A corded rubber track needs its driving wheel, two a robot and 200 a year. The belt is 12 mm thick with its cords at mid-thickness. Down its middle it has holes at 60 mm pitch, 30 mm long and 16 mm wide. The hub turns at up to 120 rpm and the belt should then run at about 1.7 m/s. The hub offers a 69.8 mm spigot and a flat flange with eight M8 threads on a 108 mm circle. Peak torque is 400 N m, both ways. In the wheel's plane a neighbour comes to within 150 mm of the axis. It runs in sand, rubble and water, unlubricated, and must be replaceable by itself.

Fourteen teeth at 60 mm make 0.84 m a turn, so 1.68 m/s at 120 rpm. The cords then run at a radius of 840 / 2π = 133.7 mm, and the rim that the belt lies on is half its thickness less, 127.7 mm. Teeth to 140 mm pass just through the belt and stay clear of the neighbour.

The peak belt pull is 400 / 0.134 = 3 kN. On a single tooth some 24 mm long at its root that is less than 35 MPa in bending, even at the tip, so wear, not strength, picks the material: 12 mm wear plate of 450 HB. It leaves 2 mm on each side in the belt's holes. The teeth taper, to enter and leave freely.

The whole shape is flat and laser-cut, including a 70 mm centre, eight 9 mm holes and four windows that save weight.

The model, in CadQuery:

```python
"""Sprocket."""

from math import pi
import cadquery as cq

TRACK_T = 12
TRACK_PITCH = 60
SPROCKET_TEETH, SPROCKET_T, SPROCKET_PCD, SPROCKET_PILOT = 14, 12, 108, 70
SPROCKET_ROOT = round(SPROCKET_TEETH * TRACK_PITCH / (2 * pi) - TRACK_T / 2, 1)
SPROCKET_TIP = 140

tooth = (
    cq.Workplane("XY")
    .polyline([(SPROCKET_ROOT - 3, -13), (SPROCKET_TIP, -7), (SPROCKET_TIP, 7), (SPROCKET_ROOT - 3, 13)])
    .close()
    .extrude(SPROCKET_T)
    .edges("|Z and >X")
    .fillet(4)
)

window = (
    cq.Workplane("XY")
    .polyline([(74, -30), (96, -48), (110, 0), (96, 48), (74, 30)])
    .close()
    .extrude(SPROCKET_T)
    .edges("|Z")
    .edges("not >X")
    .fillet(8)
    .edges("|Z and >X")
    .fillet(100)
)

sprocket = cq.Workplane("XY").circle(SPROCKET_ROOT).extrude(SPROCKET_T)
for k in range(SPROCKET_TEETH):
    sprocket = sprocket.union(tooth.rotate((0, 0, 0), (0, 0, 1), k * 360 / SPROCKET_TEETH))
for k in range(4):
    sprocket = sprocket.cut(window.rotate((0, 0, 0), (0, 0, 1), k * 90))

sprocket = (
    sprocket.faces(">Z")
    .workplane(origin=(0, 0, SPROCKET_T))
    .hole(SPROCKET_PILOT)
    .faces(">Z")
    .workplane(origin=(0, 0, SPROCKET_T))
    .polarArray(SPROCKET_PCD / 2, 22.5, 360, 8)
    .hole(9)
)

result = sprocket
```
